- The plate closes the top of a delivery robot's chassis; four posts on it carry the body above a lidar.
- Datum: centre of the lidar, y rearward.
- Posts: M20 threaded ends with 26 mm shoulders above and nuts below, at (0, ±193) and (±193, 0).
- Below: two side walls with M5 threads at (±114, ±38) and (±114, ±165).
- Above: a 3 mm cover sheet lies flat on the plate, so no fixing may stand proud. The lidar's mount has M3 screws on a 78 mm square. The lidar's lead and plug pass down at (10, -28) and need 16 mm.
- Underneath: a 50 W brake resistor in an aluminium case, M3 screws at (78.7, 30.2) and (57.3, 69.9), which must shed its heat.
- Load: 160 N down on each post, and 120 N more on one when somebody pushes the body.
- Room: a round skirt of 248 mm inner radius.
- 100 a year.

The side posts stand 79 mm outside the nearest screws, so this plate is a short cantilever. A side post brings 280 N x 79 mm = 22 N m. If only 150 mm of the width works, a 5 mm plate sees 35 MPa, and about as much at the front and rear posts; 5052 aluminium bears that well. Aluminium also spreads the heat of the brake resistor, which is screwed straight to its underside, and the plate is left bare.

The cover sheet asks for a flat top, so the eight M5 screws are countersunk. Their seats go about 3 mm deep; a 3 mm plate would be left with a knife edge, while 5 mm leaves 2 mm under the cone.

The outline is a disc of 224 mm radius, cut by laser, with a straight edge at y 213. The M3 holes for lidar mount and resistor are tapped in the plate itself, so no nuts are needed there. Countersinks and threads are made in a jig.

The part in build123d (millimetres):

```python
"""Slot plate."""

import math
from build123d import *

POST_R = 193
SINK = 0.1
SLOT_T, SLOT_R, SLOT_REAR = 5, 224, 213
CHEEK_SCREW_X = 114
CHEEK_HIGH_YS = (-165, -38, 38, 165)
POST_THREAD = 20
MOUNT_PITCH = 78
LIDAR_LEAD = (10, -28)
LIDAR_WAY = 16
BRAKE_AT = (68, 50)
BRAKE_PITCH = (21.4, 39.7)
SIDES = (1, -1)


def sin(a):
    return math.sin(math.radians(a))


def cos(a):
    return math.cos(math.radians(a))


CLEAR = {3: 3.4, 4: 4.5, 5: 5.5, 6: 6.6}


def countersunk(d, depth):
    """The seat of an ISO 10642 screw, with its head just under the face."""
    top, bore = 1.12 * d + SINK, CLEAR[d] / 2
    return Solid.make_cylinder(bore, depth, Plane.XY.offset(-depth)) + Solid.make_cone(bore, top + 1, top + 1 - bore, Plane.XY.offset(bore - top))


def both_sides(points):
    return [(side * p[0], *p[1:]) for side in SIDES for p in points]


def grid(x, y, dx, dy):
    return [(x + i * dx / 2, y + j * dy / 2) for i in SIDES for j in SIDES]


def around(r, angles):
    return [(r * sin(a), -r * cos(a)) for a in angles]


POSTS = around(POST_R, (0, 90, 180, 270))
CHEEK_HIGH_SCREWS = both_sides([(CHEEK_SCREW_X, y) for y in CHEEK_HIGH_YS])
MOUNT_SCREWS = grid(0, 0, MOUNT_PITCH, MOUNT_PITCH)
BRAKE_HOLES = [(side * BRAKE_PITCH[0] / 2, side * BRAKE_PITCH[1] / 2) for side in SIDES]
BRAKE_SCREWS = [(BRAKE_AT[0] + x, BRAKE_AT[1] - y) for x, y in BRAKE_HOLES]

with BuildPart() as plate:
    with BuildSketch():
        Circle(SLOT_R)
        with Locations((0, SLOT_REAR)):
            Rectangle(2 * SLOT_R, SLOT_R, align=(Align.CENTER, Align.MIN), mode=Mode.SUBTRACT)
        for points, d in ((POSTS, POST_THREAD + 0.5), ([LIDAR_LEAD], LIDAR_WAY), (MOUNT_SCREWS + BRAKE_SCREWS, 3)):
            with Locations(*points):
                Circle(d / 2, mode=Mode.SUBTRACT)
    extrude(amount=SLOT_T)
    with Locations(*[(x, y, SLOT_T) for x, y in CHEEK_HIGH_SCREWS]):
        add(countersunk(5, SLOT_T), mode=Mode.SUBTRACT)

result = plate.part
```
